If control fails, this block ends the turning of a robot's base axis, which must first reach 165° either way. It sits on an 8 mm cast aluminium roof with two M5 threads, 107.5 mm behind the axis and 6 mm to either side of the centreline. Beside it turns a plate of 97 mm radius. A screw head 13 mm across stands out of the plate to a radius of 103.5 mm, 21 mm above the roof, and strikes the block from either side through a 3 mm pad. The roof ends 122 mm behind the axis; the cover on its rear reaches 126 mm, with its top 2 mm below the roof's. The drive can push with 165 Nm. One per robot, 25 robots a year.

At about 100 mm radius, 165 Nm is 1.65 kN, and it comes from either side. A solid block barely gives under that: 25 mm square 6061 bar, sawn 23 mm long, drilled and anodised.

Its front stands at 98 mm, 1 mm clear of the plate, and overlaps the screw head by 5.5 mm. Its back, at 123 mm, overhangs the roof by 1 mm and clears the cover. Half the block, the pad and half the head make 22 mm, so contact comes 12.6° from the rear, at about 167°, just past the range.

The head meets it about 21 mm up, which tips the block with 35 Nm. Over the 18.5 mm from its edge to the far screw, that is at most 1.9 kN, within an M5's reach. A blow at full speed is harder than the drive's push and is to be tested.

The M5 x 30 screws are countersunk, so the top is flush, and they use 7 mm of the roof's thread. A plain block couldn't be screwed down, so two 5.5 mm holes go right through, 9.5 mm behind its front and 6 mm to either side of the centreline, over the roof's threads. They are countersunk at 90° to 11.2 mm across at the top.

The model, in CadQuery:

```python
"""Stop block, with its two screw holes. The origin is the middle of its underside, on the roof 110.5 mm behind the axis; x points to the axis, z up."""

import cadquery as cq

STOP_BLOCK = (25, 23)

w, h = STOP_BLOCK
result = (
    cq.Workplane("XY")
    .box(w, w, h, centered=(True, True, False))
    # each M5 screw's clearance hole and countersink, over the roof's thread
    .faces(">Z")
    .workplane(origin=(0, 0, h))
    .pushPoints([(3, y) for y in (-6, 6)])
    .cskHole(5.5, 11.2, 90)
)
```
